The cylinder of a rotary actuator needs a cover that fits either end, turned over. Take the datum in its inner face: x up, z across, with the 32 mm piston bore at x 17, z 0.

The cover closes 10 bar and carries a shock absorber, M20 × 1.5, at x −13.5, z 0, which pushes outward with 1.2 kN. Four M5 screws stand at x 17 and −13.5, z ±22.75. A rubber seal with a 36 × 2.5 mm flange sits round the bore and wants a fifth of squeeze; its opening is 28 mm.

From the top come a 1/8 NPT fitting and a flow cartridge 25 mm long: 12 mm hexagon, 9 × 1 mm O-ring under it, M10 × 0.75 thread to 11.8 mm deep, a 6.5 mm waist, then an 8 mm check seal from 21.5 mm. Port air must reach the waist, and bore air the space below the seal.

Stay within x −29.5 to 39 and z ±30. We need 3,000 a year.

The cap is mostly straight holes from four sides, so it is milled from 6061-T6 flat bar and anodised. It measures 65 × 57.5 × 19.5 mm.

Port and cartridge stand side by side at z −8 and +8, 9.5 mm from the inner face. The port has a parallel 1/8-27 NPSF thread, in which the taper of an NPT fitting wedges tight.

One 3.2 mm drilling, slanted 22° from the side, passes under the cartridge's thread and meets the port's drilling. A 5 mm ball pressed into a 4.95 mm seat closes its mouth. A 4 mm hole leads from the cavity's lower end to the inner face, inside the seal's 28 mm opening.

The seal's recess is 36 mm across and 2 mm deep, which squeezes the 2.5 mm flange by a fifth. The absorber's thread uses the full thickness. Counterbores 5.1 mm deep take the M5 heads.

The part in CadQuery (millimetres):

```python
"""End cap."""

from math import radians, tan
import cadquery as cq

M10_FINE = (10, 0.75, 9.25)
M20_FINE = (20, 1.5, 18.5)
NPSF_1_8 = (9.95, 0.941, 8.7)  # 1/8-27 NPSF, ASME B1.20.3, as the taps are parallel
EDGE = 0.3
BORE_X = 17
LOWER_X = -13.5
CAP_H, CAP_W, CAP_T, CAP_CHAMFER, CAP_TOP_X = 65, 57.5, 19.5, 3, 37.5
CAP_SCREW_CLEAR = 5.5
CAP_SCREW_SPAN, CAP_HEAD_D, CAP_HEAD_DEPTH = 45.5, 9.5, 5.1
CAP_SCREWS = [(x, side * CAP_SCREW_SPAN / 2) for x in (BORE_X, LOWER_X) for side in (1, -1)]
PORT_Y, PORT_Z, VALVE_Z = 10 - CAP_T, -8, 8
PORT_THREAD, PORT_DRILL = 9, 25
PLUG_SINK = 7.5
BALL_MOUTH_D = 5.6
BALL_MOUTH_DEPTH, BALL_SEAT_D, BALL_SEAT_DEPTH = 1.2, 4.95, 5.5
CROSS_D, CROSS_DEPTH, CROSS_SLANT = 3.2, 36.5, 22  # from the plug, under the cartridge's thread, to the port
PLUG = cq.Workplane("XY", origin=(CAP_TOP_X - PLUG_SINK, PORT_Y, CAP_W / 2)).transformed(
    rotate=(0, CROSS_SLANT, 0)
)
GLAND_D, GLAND_DEPTH = 10.6, 1.3  # for the cartridge's O-ring
VALVE_THREAD, GALLERY_DEPTH, CHECK_BORE_D, CHECK_BORE_DEPTH = 13, 20, 8, 30
CHECK_LEAD = 0.8  # length of the 30 degree lead-in for the check seal
OUTLET_D, OUTLET_SINK = 4, 27.5
SEAL_SEAT_D, SEAL_SEAT_DEPTH = 36, 2

cap = (
    cq.Workplane("XZ")
    .center(CAP_TOP_X - CAP_H / 2, 0)
    .rect(CAP_H, CAP_W)
    .extrude(CAP_T)
    .edges("|Y")
    .chamfer(CAP_CHAMFER)
    .faces("|Y")
    .edges()
    .chamfer(EDGE)
)

outside = cq.Workplane("XZ", origin=(0, -CAP_T, 0))
cap = (
    cap.copyWorkplane(outside)
    .pushPoints(CAP_SCREWS)
    .cboreHole(CAP_SCREW_CLEAR, CAP_HEAD_D, CAP_HEAD_DEPTH)
    .copyWorkplane(outside)
    .pushPoints([(LOWER_X, 0)])
    .cskHole(M20_FINE[0], M20_FINE[0] + 2 * EDGE, 90)
)

cap = (
    cap.copyWorkplane(cq.Workplane("ZX", origin=(BORE_X, 0, 0)))
    .hole(SEAL_SEAT_D, SEAL_SEAT_DEPTH)
    .faces(">Y")
    .edges(cq.selectors.RadiusNthSelector(-1))
    .chamfer(EDGE)
)

# The air's way: port, cross drilling, valve cavity, outlet to the bore
port = cq.Workplane("YZ", origin=(CAP_TOP_X, PORT_Y, PORT_Z))
cap = (
    cap.copyWorkplane(port)
    .cskHole(NPSF_1_8[0], NPSF_1_8[0] + 2 * EDGE, 90, PORT_THREAD)
    .copyWorkplane(port)
    .hole(NPSF_1_8[2], PORT_DRILL)
)

cap = (
    cap.copyWorkplane(PLUG.workplane(offset=BALL_MOUTH_DEPTH))
    .hole(BALL_MOUTH_D, 2 * BALL_MOUTH_DEPTH)
    .copyWorkplane(PLUG)
    .hole(BALL_SEAT_D, BALL_SEAT_DEPTH)
    .copyWorkplane(PLUG.workplane(offset=-BALL_MOUTH_DEPTH))
    .cskHole(CROSS_D, BALL_MOUTH_D, 2 * 59, CROSS_DEPTH - BALL_MOUTH_DEPTH)
)

valve = cq.Workplane("YZ", origin=(CAP_TOP_X, PORT_Y, VALVE_Z))
cap = (
    cap.copyWorkplane(valve)
    .cskHole(GLAND_D, GLAND_D + 2 * EDGE, 90, GLAND_DEPTH)
    .copyWorkplane(valve)
    .hole(M10_FINE[0], VALVE_THREAD)
    .copyWorkplane(valve)
    .hole(M10_FINE[2], GALLERY_DEPTH)
    .copyWorkplane(valve.workplane(offset=-GALLERY_DEPTH))
    .cskHole(
        CHECK_BORE_D,
        CHECK_BORE_D + 2 * CHECK_LEAD * tan(radians(30)),
        2 * 30,
        CHECK_BORE_DEPTH - GALLERY_DEPTH,
    )
)

cap = cap.copyWorkplane(
    cq.Workplane("ZX", origin=(CAP_TOP_X - OUTLET_SINK, 0, VALVE_Z))
).hole(OUTLET_D, -PORT_Y)

result = cap
```
